Eleven leads of a robot's harness part inside its base, so that a belt can be slipped over the ends. Something has to hold the eleven in-line connectors in order while a fitter plugs them with one hand.

Each connector snaps into a cut-out of 11.2 x 7.2 mm in sheet 1.5 mm thick. Its ears cover 13 x 7 mm, and a latch on one long side must stay within reach of a finger. A mated pair is 22 mm long.

The base offers two flat pads that face down, with M4 threads 102 mm apart; take the point midway between them as datum. Each pad is the end of a rib 10 mm wide that runs out to the wall. It is milled over a circle of 18 mm round its thread; beyond that the raw rib stands 2 mm proud. The load is the push and pull of plugging. Dry, 0 to 45 °C. Quantity: 1,200 a year.

The connectors' snaps fix the sheet at 1.5 mm, so this is a flat plate of DC01, laser cut and zinc plated. It needs no bend: it spans only 102 mm between its two screws.

I set the connectors in two rows, at y = −9 and +9, with a pitch of 14 mm. The 13 mm ears then have 1 mm between them, and 2.8 mm of steel stays between neighbouring cut-outs. With two rows, every connector can be turned so that its latch faces the nearer long edge. A single row of eleven would be 153 mm long and would not fit between the pads.

Two rows of six give twelve places. One corner place is left uncut, since there are eleven leads. At least 4 mm of sheet remains outside the cut-outs. The ends narrow to a 6 mm radius round the M4 clearance holes, which keeps them over 1 mm clear of the raw ribs. They overhang the pads by 1 mm on each side, which does no harm.

CAD program (FreeCAD, mm):

```python
"""Junction plate. Its underside lies on z = 0; the pads bear on its top, so the brief's datum is at z = 1.5."""

import FreeCAD as App
import Part
from FreeCAD import Vector
from math import acos, atan2, cos, hypot, pi, sin


def grid(us, vs):
    return [(u, v) for u in us for v in vs]


def steps(start, end, count):
    return [start + (end - start) * k / count for k in range(count + 1)]


def corners(u0, v0, u1, v1, r):
    """The four corner circles of a rounded rectangle, anticlockwise."""
    return [(u1 - r, v0 + r, r), (u1 - r, v1 - r, r), (u0 + r, v1 - r, r), (u0 + r, v0 + r, r)]


CLEAR = {2.5: 2.9, 3: 3.4, 4: 4.5, 5: 5.5}


class INLINE:
    cut_out = (11.2, 7.2)
    pitch = 14
    sheet = 1.5


JUNCTION_SCREWS = grid((-51, 51), (0,))
JUNCTION_PLACES = grid(steps(-2.5 * INLINE.pitch, 2.5 * INLINE.pitch, 5), (-9, 9))[1:]


def outline(circles):
    """The face that a string wraps round circles (u, v, r), taken anticlockwise."""
    pairs = list(zip(circles, circles[1:] + circles[:1]))
    normals = [atan2(b[1] - a[1], b[0] - a[0]) - acos((a[2] - b[2]) / hypot(b[0] - a[0], b[1] - a[1])) for a, b in pairs]
    on = lambda c, t: Vector(c[0] + c[2] * cos(t), c[1] + c[2] * sin(t), 0)
    edges = []
    for (a, b), t, after in zip(pairs, normals, normals[1:] + normals[:1]):
        turn = (after - t) % (2 * pi)
        edges.append(Part.LineSegment(on(a, t), on(b, t)).toShape())
        edges.append(Part.Arc(on(b, t), on(b, t + turn / 2), on(b, t + turn)).toShape())
    return Part.Face(Part.Wire(edges))


def pad(start, end, face):
    """Extrudes a sketch between two levels."""
    return face.translated(Vector(0, 0, start)).extrude(Vector(0, 0, end - start))


def rounds(start, end, d, places):
    """Round bosses or holes between two levels."""
    return [Part.makeCylinder(d / 2, end - start, Vector(u, v, start)) for u, v in places]


def cut_out(at):
    """For one in-line connector."""
    w, h = INLINE.cut_out
    return outline(corners(-w / 2, -h / 2, w / 2, h / 2, 0.3)).translated(Vector(at[0], at[1], 0))


(left, _), (right, _) = JUNCTION_SCREWS
plate = pad(0, INLINE.sheet, outline([(right, 0, 6), (right - 11, 12, 5), (left + 11, 12, 5), (left, 0, 6), (left + 11, -12, 5), (right - 11, -12, 5)]))
plate = plate.cut(rounds(0, INLINE.sheet, CLEAR[4], JUNCTION_SCREWS))
plate = plate.cut([pad(0, INLINE.sheet, cut_out(at)) for at in JUNCTION_PLACES])

result = plate
Part.show(result)
```
